The drive of a four-spindle glue fixture sits under a hood. This is the hood's front wall. Datum: middle of the width, on the table's surface.

- Joins the hood's skin, a 1.2 mm steel sheet bent to 380 wide and 130 high outside, with upper corners of 22 mm radius. The joint should not show.
- A bearing bar stands in this wall's plane: 290 wide, its top at 86 mm. The spindles come out of its front, so it stays uncovered.
- To service the belts, the hood is lifted 25 mm and drawn off to the rear. The wall then passes over a motor bracket 58 wide and 107 high, and a base plate 377 wide and 12 high.
- Glue drips and fingers are to be kept from the belts.
- Needed: 300 a year.

The wall has to close round the bearing bar, yet leave with the hood. I make it a flat plate with an opening that is open at the bottom, like a gateway. It drops over the bar and lifts off again without touching a spindle.

The opening is 292 mm wide and 87 mm high, 1 mm clear of the bar at both sides and above. That is too narrow for a finger. Lifted by 25 mm, its upper edge stands at 112 mm and passes the motor bracket with 5 mm to spare, while the two legs clear the base plate by 13 mm.

The outline follows the skin, 380 x 130 mm with 22 mm corners, so the edge can be welded and dressed flush. DC01 of 1.2 mm matches the skin, which makes the weld even on both sides.

There are no bends and no holes for screws: the plate is laser cut, welded into the hood and powder coated with it.

The part in CadQuery (millimetres):

```python
"""Hood front."""

import cadquery as cq

COVER_T = 1.2
HOOD_W = 380
HOOD_H = 130
HOOD_R = 22
BAR_L = 290
BAR_TOP = 86


def hood_end():
    return (
        cq.Workplane("XZ")
        .rect(HOOD_W, HOOD_H, centered=(True, False))
        .extrude(-COVER_T)
        .edges("|Y and >Z")
        .fillet(HOOD_R)
    )


pocket = (
    cq.Workplane("XZ")
    .rect(BAR_L + 2, BAR_TOP + 1, centered=(True, False))
    .extrude(-COVER_T)
    .edges("|Y and >Z")
    .fillet(1)
)

result = hood_end().cut(pocket)
```
